The sole joins a biped's shoe to its ankle brackets and carries the robot. Datum: x from the robot's middle, y rearward from the ankle, z from the floor. Sizes in mm.

- A glued rubber pad fills z 0 to 1.
- Shoe upper: lower edge at z 3, outline x 4 to 85, y -84 to 52, corner radii 27 to 42. Its screw posts end at z 4.6, at (44, -72), (71, -42), (74, 14) and (42, 41).
- Brackets: feet at z 4.6, x 7 to 35, between 18.3 and 25.5 before and behind the ankle; screws at x 13 and 29, y ±21.
- All screws are 2 x 8 from below, with heads 3.8 wide and 1.7 high, and need 6.4 of thread.
- Within y ±17.5 the rolling ankle dips to z 4.6.
- The other shoe begins at x -2.
- Load: 23 N on any edge.
- 10,000 a year.

Everything is stacked within a few millimetres of the floor, so heights come first. A 2 mm ABS floor from z 1 to 3 leaves 1.6 mm under the dipping ankle. Round the screws it rises to z 4.6: small bosses meet the shoe's posts, and two broad pads carry the brackets.

Each head bears at z 3 under 1.6 mm of plastic, which leaves 6.4 mm of an 8 mm screw for thread. The head ends at z 1.3, above the pad, so it never touches the floor.

A rim 1.8 mm thick rises to z 5.5 outside the upper, with 0.15 mm of play. It locates the shoe and hides its edge. It also stiffens the plate, as do three cross ribs 3 mm high. The ribs stand at y -58, -32 and 31, clear of the ankle.

The sole is 85 x 140 mm and drafted so that it leaves a plain two-part mould.

The model, in CadQuery:

```python
"""Left sole."""

import math
import cadquery as cq

FOOT_X = 21
WALL = 2
DRAFT = 1
FINE_DRAFT = 0.6  # bosses and bores
CHEEK = 25.5  # outer face of a bracket, from the ankle
CLEAR = 2.3
HEAD_HOLE = 4.3
FLOOR = 1.6  # under a screw's head
BRACKET_R, BRACKET_SCREW = 14, (8, 21)
SHOE = [(2, -86, 36), (87, -86, 44), (87, 54, 42), (2, 54, 29)]
PAD_T = 1
SOLE_TOP = PAD_T + WALL
SOLE_RIM = 5.5
SHOE_SCREWS = [(44, -72), (71, -42), (74, 14), (42, 41)]


def slope(degrees):
    return math.tan(math.radians(degrees))


def outline(plan, grow):
    """The shoe's rounded outline drawn on plan, moved outward by grow."""
    a, b, c, d = [radius + grow for _, _, radius in SHOE]
    x0, y0 = SHOE[0][0] - grow, SHOE[0][1] - grow
    x1, y1 = SHOE[2][0] + grow, SHOE[2][1] + grow
    return (
        plan.moveTo(x0 + a, y0)
        .lineTo(x1 - b, y0)
        .tangentArcPoint((x1, y0 + b), relative=False)
        .lineTo(x1, y1 - c)
        .tangentArcPoint((x1 - c, y1), relative=False)
        .lineTo(x0 + d, y1)
        .tangentArcPoint((x0, y1 - d), relative=False)
        .lineTo(x0, y0 + a)
        .tangentArcPoint((x0 + a, y0), relative=False)
        .close()
    )


def shoe(z0, z1, grow):
    """That outline at z0, drawn to z1 and widening by the draft."""
    low = outline(cq.Workplane("XY", origin=(0, 0, z0)), grow)
    high = outline(low.workplane(offset=z1 - z0), grow + (z1 - z0) * slope(DRAFT))
    return high.loft(ruled=True)


BRACKET_SCREWS = [(FOOT_X + u * BRACKET_SCREW[0], v * BRACKET_SCREW[1]) for v in (-1, 1) for u in (-1, 1)]
SOLE_SCREWS = BRACKET_SCREWS + SHOE_SCREWS


def make_left_sole():
    seat = SOLE_TOP + FLOOR
    root = SOLE_TOP - 0.5
    inside = cq.Workplane("XY", origin=(0, 0, root))

    sole = shoe(PAD_T, SOLE_RIM, -0.1).faces(">Z").edges().fillet(0.8)
    sole = sole.cut(shoe(SOLE_TOP, SOLE_RIM + 1, -WALL + 0.15))

    # screw bosses
    bosses = (
        inside.pushPoints(SHOE_SCREWS)
        .circle(7 / 2 + (seat - root) * slope(FINE_DRAFT))
        .extrude(seat - root, taper=FINE_DRAFT)
    )

    # bracket pads, with corners of radius 1
    pads = (
        cq.Workplane("XY", origin=(0, 0, root))
        .pushPoints([(FOOT_X, s * (17.5 + CHEEK) / 2) for s in (1, -1)])
        .rect(2 * BRACKET_R - 2, CHEEK - 17.5 - 2)
        .offset2D(1)
        .extrude(seat - root, taper=DRAFT)
    )

    # cross ribs
    ribs = (
        cq.Workplane("XY", origin=(0, 0, root))
        .pushPoints([(44, y) for y in (-58, -32, 31)])
        .rect(64, 1.2)
        .extrude(SOLE_TOP + 3 - root, taper=DRAFT)
    )
    sole = sole.union(bosses).union(pads).union(ribs)

    # counterbores from below
    heads = (
        cq.Workplane("XY", origin=(0, 0, PAD_T))
        .pushPoints(SOLE_SCREWS)
        .circle(HEAD_HOLE / 2 + WALL * slope(FINE_DRAFT))
        .extrude(WALL, taper=FINE_DRAFT)
    )
    shanks = (
        cq.Workplane("XY", origin=(0, 0, PAD_T))
        .pushPoints(SOLE_SCREWS)
        .circle(CLEAR / 2)
        .extrude(seat + 1 - PAD_T)
    )
    return sole.cut(heads).cut(shanks)


result = make_left_sole()
```
